This ring decides whether a removable chuck stays on its hammer: it holds four 6 mm balls inward in the wall of the spindle. Positions are from the plane of the balls.
- The spindle is 27 mm outside. Raised balls stand out to 30 mm diameter.
- A 500 N pull on the chuck presses each ball outward with 210 N.
- The ring slides in a plastic sleeve with a 45 mm bore, between a shoulder 5.5 mm ahead and a retainer of 39 mm bore, 3 mm behind.
- Pulling the sleeve 8 mm forward must free the balls.
- When the chuck is pushed on, the raised balls meet the ring from behind and must be able to shove it forward.
- A spring, 31.9 mm inside and 35.5 mm outside, presses it rearward with 25 to 36 N.
- Idle blows may throw it 3 mm forward; it must still hold.
- 60,000 a year.

Balls pressing with 210 N on a point would dent plastic or sintered metal, so the ring is turned from 16MnCr5 tube and case-hardened. A bore of 27.3 mm runs on the 27 mm spindle without grinding.

The length is a balance. The bore's land reaches 4 mm behind the balls, so a 3 mm throw leaves them covered. The balls then come free after 6.6 mm of the 8 mm pull. To reach that far back, a 2 mm lip passes through the retainer.

The 44.7 mm flange is 2.5 mm thick and rests on the retainer; its rear edge stays square for full contact. It leaves 6 mm of forward run when the balls push. The 31.3 mm hub ahead of it centres the spring.

A 1 mm chamfer at the rear end of the bore cams the balls inward as the ring slides back over them.

CAD program (FreeCAD, mm):

```python
"""Coupling ring.

It stands along z, which runs rearward from z = 0 at its front face. With the ring at rest on the retainer, the plane of the balls is at z = 3.5.
"""

import FreeCAD as App
import Part
from FreeCAD import Vector

EDGE = 0.5
COUPLING_BORE, COUPLING_HUB_D, COUPLING_D = 27.3, 31.3, 44.7  # covers the balls in the spindle's wall
COUPLING_HUB_L, COUPLING_L, COUPLING_CAM = 4, 8.5, 1
COUPLING_LIP = 2  # behind its flange: keeps the balls covered when an idle blow throws the ring forward
RIM_CHAMFER = 0.4


def corners(body, *points):
    """The round edges of a body that run through the points (radius, height)."""
    return [
        e for e in body.Edges
        if isinstance(e.Curve, Part.Circle)
        and any(abs(e.Curve.Radius - r) < 1e-3 and abs(e.Curve.Center.z - z) < 1e-3 for r, z in points)
    ]


bore, hub, rim, back = COUPLING_BORE / 2, COUPLING_HUB_D / 2, COUPLING_D / 2, COUPLING_L - COUPLING_LIP
profile = [(bore, 0), (hub, 0), (hub, COUPLING_HUB_L), (rim, COUPLING_HUB_L), (rim, back), (hub, back),
           (hub, COUPLING_L), (bore, COUPLING_L), (bore, 0)]
face = Part.Face(Part.makePolygon([Vector(r, 0, z) for r, z in profile]))
ring = face.revolve(Vector(0, 0, 0), Vector(0, 0, 1), 360)
ring = ring.makeChamfer(COUPLING_CAM, corners(ring, (bore, 0), (bore, COUPLING_L)))
ring = ring.makeChamfer(RIM_CHAMFER, corners(ring, (hub, 0), (rim, COUPLING_HUB_L), (hub, COUPLING_L)))  # the rim stays square where it meets the retainer
ring = ring.makeFillet(EDGE, corners(ring, (hub, COUPLING_HUB_L), (hub, back)))

result = ring
Part.show(result)
```
